- Foot of a table clamp's screw; it presses up against the underside of a wooden top.
- Datum: the shoulder at the screw's end, a flat ring out to 6.6 mm diameter.
- Beyond the shoulder the screw has a neck, 4.8 mm across and 3.2 mm long. Its tip is spread at 45° to 7.4 mm once the pad is on, and ends 4.5 mm from the shoulder.
- The pad must stand still on the wood while the screw turns in it.
- Load: 1,500 N.
- Height: no more than 10 mm from the shoulder, or thick tops won't fit.
- 3,000 a year.

The pad is a small cup, turned from free-cutting steel bar, tumbled and blackened. Turning gives the hole, the cup and the rim on one axis.

Its 5 mm hole has a land 3 mm long on the 3.2 mm neck, so it stays loose after the tip is spread. From there the cup opens at 45° to 13 mm, which matches the spread tip and holds the pad on. The pad is 7 mm high, so the tip stays 2.5 mm away from the wood and only the rim touches.

The screw's shoulder pushes on the back with 1,500 / 14.6 = 103 MPa, easy for steel. The rim, 18 mm outside and 13 mm inside, presses on the table with 1,500 / 122 = 12 MPa. That grips well, but it will print a ring into softwood; the mark is out of sight under the top.

The part in CadQuery (millimetres):

```python
"""Clamp pad, drawn upside down: the screw's shoulder bears at z = 0, and the rim faces down at z = -7."""

import cadquery as cq

PAD_D = 18
PAD_H = 7
PAD_HOLE = 5
PAD_CUP = 13

result = (
    cq.Workplane("XZ")
    .polyline(
        [
            (PAD_HOLE / 2, 0),
            (4, 0),
            (PAD_D / 2, -2.5),
            (PAD_D / 2, -PAD_H),
            (PAD_CUP / 2, -PAD_H),
            (PAD_HOLE / 2, (PAD_CUP - PAD_HOLE) / 2 - PAD_H),
        ]
    )
    .close()
    .revolve(360, (0, 0), (0, 1))
    .edges("%CIRCLE")
    .edges(cq.selectors.RadiusNthSelector(-1))
    .edges(">Z")
    .fillet(4)
)
```
